Design the leg of a 26 kg crop-spraying drone. It runs from a skid up to the hub, leaning inward by 13°. All heights here are along the leg, from the skid's axis. Its foot stands in a socket of 18.1 mm bore with its floor at 17; its head goes into another of the same bore, floor at 368.9. Two clamps with 18.1 mm eyes sit on it at 59.5 and 253.5, for the tank's rail and the battery tray's rail.

Spring pins of 3 mm pass through it at 59.5 and 352.9, parallel to the skid, and at 253.5 square to both skid and leg. Landing puts 464 N along one leg, or 58 N sideways at the skid with the leg held at the upper clamp. Expect spray and mud; 600 a year.

Four fittings with 18.1 mm bores ask for a straight 18 mm tube, so the open questions are wall and metal. I choose 6061-T6 with a 1 mm wall, black anodised against the spray. The side load governs: 58 N × 253.5 mm = 14.7 N m at the upper clamp. The pin hole there lies in the most strained fibres and leaves a section modulus of about 167 mm³, so the stress is 88 MPa, a third of yield. The 464 N along the leg adds under 10 MPa.

The tube is cut to 351.9 mm, so that it stands on both socket floors and sets the craft's height without measuring. Both ends have a 0.5 mm outside chamfer to lead them into the sockets. The three 3 mm cross holes are drilled in a jig, two one way and the middle one at right angles, because they set where and how the clamps sit.

The part in OpenSCAD (millimetres):

```openscad
// Leg. z = 0 is its lower end, 17 mm up the leg from the skid's axis; x runs along the skid.

$fn = 96;

EDGE = 0.5; // lead-in of bores and spigots
CROSS_PIN_D = 3;
ARM_Z = 560;
SADDLE_H = 18;
PLATE_T = 2;
LOWER_TOP = ARM_Z - SADDLE_H;
LOWER_UNDER = LOWER_TOP - PLATE_T;
LEG_D = 18;
LEG_WALL = 1;
LEG_LEAN = 13;
SKID_Z = 164;
TEE_FLOOR = 17;
TANK_RAIL_Z = 222;
SIDE_RAIL_Z = 411;
SOCKET_FLOOR = 17;
SOCKET_PIN = 33;
LEG_SPAN = (LOWER_UNDER - SKID_Z) / cos(LEG_LEAN);
LEG_L = LEG_SPAN - TEE_FLOOR - SOCKET_FLOOR;

module plain_tube(outside, wall, length, edge = 0) {
    r = outside / 2;
    rotate_extrude()
        difference() {
            translate([r - wall, 0])
                square([wall, length]);
            if (edge > 0) {
                eps = 0.01;
                for (end = [[0, 1], [length, -1]])
                    translate([r, end[0]])
                        scale([1, end[1]])
                            polygon([
                                [-edge - eps, -eps],
                                [eps, edge + eps],
                                [eps, -eps]
                            ]);
            }
        }
}

function tee_pin(z) = (z - SKID_Z) / cos(LEG_LEAN) - TEE_FLOOR;

RAIL_TEE_PIN = tee_pin(TANK_RAIL_Z);
SIDE_TEE_PIN = tee_pin(SIDE_RAIL_Z);
LEG_PINS = [RAIL_TEE_PIN, LEG_L + SOCKET_FLOOR - SOCKET_PIN];

module leg() {
    difference() {
        plain_tube(LEG_D, LEG_WALL, LEG_L, EDGE);
        for (z = LEG_PINS)
            translate([0, 0, z])
                rotate([0, 90, 0])
                    cylinder(d = CROSS_PIN_D, h = 2 * LEG_D, center = true);
        translate([0, 0, SIDE_TEE_PIN])
            rotate([90, 0, 0])
                cylinder(d = CROSS_PIN_D, h = 2 * LEG_D, center = true);
    }
}

leg();
```
